An exhibition robot's upper arm hangs on this part, which takes all the torque of the shoulder's roll drive. Datum: the drive's axis and the outer face of its output bearing's inner ring.
- Ring: 30 mm bore; touch it only inside 41 mm diameter. The hub in it lies 2.15 mm deeper, with four M4 threads on a 22 mm circle, at 60 and 120 degrees either side of the crosswise line, and a 4 mm dowel on that line.
- Round the ring, the drive's fixed face stands 3 mm outboard, out to 75 mm diameter. Two fixed 5 mm stop pins, 135 degrees apart on a 65 mm circle, stand 8 mm outboard. This part's edges must meet them at the ends of a 74 degree swing.
- 212 mm down the arm, a housing's two M4 screws arrive lengthwise, 7 mm either side of centre, 8 mm outboard.
- 103 mm down, a bulkhead has two M4 threads at the same spacing; its flat lies 4 mm outboard.
- An M3 harness clip sits inboard, 44 mm down, 6 mm off centre on the dowel's side.
- Covers leave a channel 30 mm wide from 20 mm down, and 13 mm outboard.
- Torque: 55 N m, to be read by foil gauges (9 x 6 mm) at 12 microstrain per N m or more.
- 20 a year.

The part has to be strong at 55 N m and still bend enough to measure. I mill it from 6061: an 8 mm plate, 28 mm wide, with a 42 mm eye at the drive. The width also sets the arm's stops: the straight edges meet the pins 28 mm down, and leave a swing of 135 - 2 x asin(16.5 / 32.5) = 74 degrees. A 14 mm window runs through the gauged stretch, 59 mm down. The section modulus there is 8 x (28³ - 14³) / (6 x 28) = 915 mm³. That gives 16 microstrain per N m on the edges, and 60 MPa at 55 N m, well below yield. A second window further down saves weight.

A 35 mm boss, 4 mm high, presses on the bearing ring, and a 2 mm pilot centres in its bore. The pilot ends 0.15 mm short of the hub, so the screws clamp the ring and not the hub. The M4 heads sink 4.2 mm into the outer face, because further down the cover passes only 1 mm from it. The lower end is tapped lengthwise, 10 mm deep, for the housing's screws.

The part in build123d (millimetres):

```python
"""Drive plate. The origin is the shoulder's centre, on the drive's axis: x runs across the arm, y down it and z inboard.
The outer face of the bearing's inner ring lies at z = -35."""

import math
from collections import namedtuple
from build123d import *

MID_SCREW_Z = 103
PLAY = 0.04                            # comes off every spigot that slips into a bore
PIN_TIGHT = 0.02                       # a hardened pin's seat is reamed this much under size, and the hole that it finds this much over
PITCH = {2.5: 0.45, 3: 0.5, 4: 0.7, 5: 0.8, 6: 1.0, 8: 1.25}
CLEAR = {2.5: 2.9, 3: 3.4, 4: 4.5, 5: 5.5, 6: 6.6}
SINK = {3: 6.8, 4: 9.1, 6: 13.5}       # ISO 10642 countersinks
COUNTERBORE = {3: 6.0, 4: 8.0}
UP, DOWN = (0, 0, 1), (0, 0, -1)
Holes = namedtuple("Holes", "kind d at way depth through head", defaults=(True, 0))


def polar(r, angle, z=0):
    return (r * math.cos(math.radians(angle)), r * math.sin(math.radians(angle)), z)


def tap_drill(d):
    return round(d - PITCH[d] + 0.001, 1 if d > 3 else 2)


def drilled_depth(h):
    """Depth of the full diameter of the drill."""
    return h.depth + (0 if h.through or h.kind == "drill" else 3 * PITCH[h.d] if h.kind == "tap" else 1.5)


def drill(*tables):
    """Cuts rows of Holes into the part that is being built."""
    for h in tables:
        d = CLEAR[h.d] if h.kind in ("sink", "counterbore") else h.d
        line = {"sink": lambda: [(SINK[h.d], -0.01), (SINK[h.d], 0), (d, (SINK[h.d] - d) / 2)],
                "counterbore": lambda: [(COUNTERBORE[h.d], -0.01), (COUNTERBORE[h.d], h.head), (d, h.head)]}.get(h.kind, lambda: [(d, -0.01)])()
        line.append((d, h.depth))
        tip = h.depth
        if not h.through:
            core = tap_drill(h.d) if h.kind == "tap" else d - 0.2 * (h.kind == "ream")
            line += [(core, h.depth), (core, drilled_depth(h))] if core < d else []
            tip = drilled_depth(h) + 0.3 * core
        tool = Solid.revolve(Face(Wire.make_polygon([(x / 2, 0, z) for x, z in [(0, -0.01), *line, (0, tip)]])), 360, Axis.Z)
        with Locations(*[Plane(p, z_dir=h.way).location for p in h.at]):
            add(tool, mode=Mode.SUBTRACT)


def broken(points):
    """Corners (diameter, z[, chamfer]) of a turned outline with their chamfers laid in; ("arc", R) bends the next side."""
    plain, out = [p for p in points if p[0] != "arc"], []
    for p in points:
        if p[0] == "arc" or len(p) == 2:
            out.append(p)
            continue
        k = plain.index(p)
        for q in (plain[k - 1], plain[(k + 1) % len(plain)]):
            f = p[2] / math.hypot((q[0] - p[0]) / 2, q[1] - p[1])
            out.append((p[0] + f * (q[0] - p[0]), p[1] + f * (q[1] - p[1])))
    return out


def section(points):
    """Half section of a turned piece, to be revolved about z."""
    points = broken(points)
    with BuildSketch(Plane.XZ) as half:
        with BuildLine():
            last, radius = points[0], None
            for p in [*points[1:], points[0]]:
                if p[0] == "arc":
                    radius = p[1]
                    continue
                ends = (last[0] / 2, last[1]), (p[0] / 2, p[1])
                RadiusArc(*ends, -radius) if radius else Line(*ends)
                last, radius = p, None
        make_face()
    return half.sketch


ROLLER = (30, 55, 10)                  # crossed roller bearing: bore, outside, width
LINK_PCD, LINK_PILOT, LINK_BOSS_D, LINK_ANGLES = 22, 2, 35, (60, 120, 240, 300)
DRIVE_MID = 35                         # from the origin out to the bearing ring's outer face


def turned(outline, holes=()):
    with BuildPart() as piece:
        revolve(section(outline), Axis.Z)
        drill(*holes)
    return piece.part


PLATE_CLIP_AT = (-6, 44)
PLATE_T = 8
PLATE_HALF = 14
DRIVE_PLATE_Z = -47
PLATE_WINDOWS, PLATE_WINDOW_W, PLATE_SCREW_X = [(46, 90), (116, 190)], 14, 7
TWIST_Z = 212


def plate_holes(face, way):
    return [Holes("counterbore", 4, [(x, MID_SCREW_Z, face) for x in (PLATE_SCREW_X, -PLATE_SCREW_X)], way, PLATE_T, head=4.2),
            Holes("tap", 4, [(x, TWIST_Z, face + way[2] * PLATE_T / 2) for x in (PLATE_SCREW_X, -PLATE_SCREW_X)], (0, -1, 0), 10, False)]


DRIVE_PLATE_HOLES = [*plate_holes(DRIVE_PLATE_Z, UP), Holes("counterbore", 4, [polar(LINK_PCD / 2, a, DRIVE_PLATE_Z) for a in LINK_ANGLES], UP,
                                                            LINK_PILOT - DRIVE_MID - DRIVE_PLATE_Z, head=4.2),
                     Holes("ream", 4 + PIN_TIGHT, [(-LINK_PCD / 2, 0, DRIVE_PLATE_Z)], UP, LINK_PILOT - DRIVE_MID - DRIVE_PLATE_Z)]
PLATE_CLIP_HOLE = Holes("tap", 3, [(*PLATE_CLIP_AT, DRIVE_PLATE_Z + PLATE_T)], DOWN, PLATE_T)


def link_boss(length, pilot=LINK_PILOT):
    """The boss that clamps a drive's output bearing, with its pilot in the bore."""
    return turned([(0, 0), (LINK_BOSS_D, 0), (LINK_BOSS_D, length), (ROLLER[0] - PLAY, length), (ROLLER[0] - PLAY, length + pilot, 0.4), (0, length + pilot)])


def arm_plate(eye_d, z):
    with BuildSketch(Plane.XY.offset(z)) as plate:
        Circle(eye_d / 2)
        with Locations((0, TWIST_Z / 2)):
            Rectangle(2 * PLATE_HALF, TWIST_Z)
        fillet([v for v in plate.vertices() if 1 < v.Y < eye_d], 8)
        for start, end in PLATE_WINDOWS:
            with Locations((0, (start + end) / 2)):
                SlotOverall(end - start, PLATE_WINDOW_W, rotation=90, mode=Mode.SUBTRACT)
    return plate.sketch


with BuildPart() as plate:
    extrude(arm_plate(42, DRIVE_PLATE_Z), PLATE_T)
    with Locations((0, 0, DRIVE_PLATE_Z + PLATE_T)):
        add(link_boss(-DRIVE_MID - DRIVE_PLATE_Z - PLATE_T))
    drill(*DRIVE_PLATE_HOLES, PLATE_CLIP_HOLE)

result = plate.part
```
